- Holds an angle-sensor board still and central above the turning pod of a robot's steered wheel.
- Datum: steering axis, z = 0 at the main plate's top, y to the rear.
- Board: 23 mm square, 1.6 thick, top face at z 18.8. It has four 3.2 holes on a 16 mm square and two 2.1 holes at x ±9.5. Headers on top fill 10.4 mm in x and y -6.3 to 7.3, with pins 8 high; plugs come from above.
- Plate: M4 screws at radius 43.4, ±35.5° and ±159° from the front. At each, a slot 7.8 x 2.1 and 1.0 deep lies across the radius.
- Below: the pod sweeps a radius of 23.5 up to z 12.8, with a magnet to z 14.1.
- Beside: motors 25.2 across at x ±44.5, y 14.5.
- The board should sit central within about 0.1 mm. It weighs 3 g.
- Dry rooms, 5 to 35 °C; 40 a year.

Position matters here, not strength: the board weighs 3 g but must sit true to the steering axis. The arch is a dome cut down to four legs, with a 4 mm crown whose underside lies at z 18.8. Its sides are waisted between the motors.

Under each foot a key, 7.4 x 2 and 0.8 high, enters the plate's slot with 0.1 mm of play. The four keys lie across four different radii, so together they centre the arch; the screws in their clearance holes only clamp. Two 2 mm pegs centre the board, and its M3 screws form threads in 2.6 mm holes. A window of 11.2 x 16 lets the headers through.

The M4 heads sit in pockets 7.6 mm across, on seats 6 mm up, and the legs keep 0.9 mm of wall beside them, two printed beads.

PETG is printed crown down with supports under the legs' backs. The layers are 0.2 mm, as in the other prints.

The model, in CadQuery:

```python
"""Encoder arch. A dome cut to four legs; the sensor board hangs under its window."""

from math import cos, hypot, radians, sin
import cadquery as cq

EDGE, LAYER = 0.4, 0.2  # edge break and layer height of the prints
CLEAR = {3: 3.3, 4: 4.4, 5: 5.3}  # clearance holes
PILOT = {3: 2.6, 4: 3.5, 5: 4.3}  # holes in which a screw forms its own thread
PEG_H = 1.6
HOUSING_R = 47.5
HALF_WIDTH = 60
ARCH_H, ARCH_T, ARCH_OUT_R, ARCH_IN_R, ARCH_EDGE = 22.8, 4, 20, 11, 0.4
ARCH_FOOT_R, ARCH_SCREW_R, FRONT_LEG, REAR_LEG, ARCH_SEAT, ARCH_BORE = 38.7, 43.4, 35.5, 159, 6, 7.6
ARCH_FRONT_EDGE = [(8.5, -13.2), (15, -26.5), (24.5, -43.5)]
ARCH_SIDE_EDGE = [(33.8, -37.5), (19.2, -18), (12.2, 6), (14, 24), (24.8, 45)]
ARCH_REAR_EDGE = [(13, 48.5), (7, 27), (5, 12.5)]  # the three edges of the arch's right half, in plan
ARCH_WINDOW = (11.2, 16)
BROW_D, BROW_Z, BROW_TILT = 6.8, 17.9, 30  # breaks the upper rim of each screw pocket
POCKET_FOOT_W = 3.6  # the pocket's mouth ends blunt, as a point would leave a skin too thin to print
KEY_L = 7.4
KEY_W = 2
KEY_H = 0.8
BOARD_PEG_X = 9.5
BOARD_PEG_D = 2
BOARD_HOLES = 16


def polar(r, heading):
    return (r * sin(radians(heading)), -r * cos(radians(heading)))


def both_sides(points):
    return [(side * x, y) for x, y in points for side in (1, -1)]


FRONT_LEG_XY, REAR_LEG_XY = both_sides([polar(ARCH_SCREW_R, FRONT_LEG)]), both_sides([polar(ARCH_SCREW_R, REAR_LEG)])
BOARD_SCREW_XY = both_sides([(BOARD_HOLES / 2, -BOARD_HOLES / 2), (BOARD_HOLES / 2, BOARD_HOLES / 2)])
BOARD_PEG_XY = both_sides([(BOARD_PEG_X, 0)])
ARCH_FEET = [
    cq.Location(cq.Vector(*polar(ARCH_SCREW_R, heading), 0), cq.Vector(0, 0, 1), heading)
    for heading in (FRONT_LEG, -FRONT_LEG, REAR_LEG, -REAR_LEG)
]

under = ARCH_H - ARCH_T
dome = (
    cq.Workplane("XZ")
    .moveTo(0, under)
    .lineTo(ARCH_FOOT_R - ARCH_IN_R, under)
    .tangentArcPoint((ARCH_FOOT_R, under - ARCH_IN_R), relative=False)
    .lineTo(ARCH_FOOT_R, 0)
    .lineTo(HOUSING_R, 0)
    .lineTo(HOUSING_R, ARCH_H - ARCH_OUT_R)
    .tangentArcPoint((HOUSING_R - ARCH_OUT_R, ARCH_H), relative=False)
    .lineTo(0, ARCH_H)
    .close()
    .revolve(360, (0, 0, 0), (0, 1, 0))
)
plan = (
    cq.Workplane("XY")
    .moveTo(0, ARCH_FRONT_EDGE[0][1])
    .lineTo(*ARCH_FRONT_EDGE[0])
    .threePointArc(*ARCH_FRONT_EDGE[1:])
    .lineTo(*polar(HALF_WIDTH, FRONT_LEG))
    .lineTo(*ARCH_SIDE_EDGE[0])
    .spline(ARCH_SIDE_EDGE[1:], includeCurrent=True)
    .lineTo(*polar(HALF_WIDTH, REAR_LEG))
    .lineTo(*ARCH_REAR_EDGE[0])
    .threePointArc(*ARCH_REAR_EDGE[1:])
    .lineTo(0, ARCH_REAR_EDGE[-1][1])
    .close()
    .extrude(ARCH_H)
    .edges("|Z")
    .filter(lambda e: e.Center().x > 1 and 5 < hypot(e.Center().x, e.Center().y) < 20)
    .fillet(2)
    .mirror("YZ", union=True)
)
arch = dome.intersect(plan)

# break the outline of the crown and the backs of the legs
crown = arch.faces(">Z").val()
backs = [
    face
    for face in arch.faces("%TORUS or %CYLINDER").vals()
    if face.normalAt().dot(face.Center()) > 30
]
seams = [edge for face in (crown, *backs) for edge in face.Edges()]
outline = [edge for edge in seams if sum(edge.isSame(other) for other in seams) == 1 and edge.Center().z > 0.1]
arch = arch.newObject(outline).chamfer(ARCH_EDGE)

window = cq.Workplane("XY").rect(*ARCH_WINDOW).extrude(ARCH_H)
board_holes = cq.Workplane("XY").pushPoints(BOARD_SCREW_XY).circle(PILOT[3] / 2).extrude(ARCH_H)
pegs = (
    cq.Workplane("XY", origin=(0, 0, under))
    .pushPoints(BOARD_PEG_XY)
    .circle(BOARD_PEG_D / 2)
    .extrude(-PEG_H)
    .faces("<Z")
    .chamfer(EDGE)
)
keys = cq.Workplane("XY").pushPoints(ARCH_FEET).rect(KEY_L, KEY_W).extrude(-KEY_H).faces("<Z").chamfer(LAYER)
arch = arch.cut(window).cut(board_holes).union(pegs).union(keys)

arch = (
    arch.copyWorkplane(cq.Workplane("XY", origin=(0, 0, ARCH_H)))
    .pushPoints(FRONT_LEG_XY + REAR_LEG_XY)
    .cboreHole(CLEAR[4], ARCH_BORE, ARCH_H - ARCH_SEAT)
)
brow = (
    cq.Workplane("XY")
    .cylinder(2 * BROW_D, BROW_D / 2)
    .rotate((0, 0, 0), (1, 0, 0), -BROW_TILT)
    .translate((0, 0, BROW_Z))
)
mouth = (
    cq.Workplane("XY")
    .box(POCKET_FOOT_W, ARCH_BORE, ARCH_H, centered=(True, True, False))
    .translate((0, -ARCH_BORE / 2, ARCH_SEAT))
)
for foot in ARCH_FEET:
    arch = arch.cut(brow.val().moved(foot)).cut(mouth.val().moved(foot))

result = arch
```
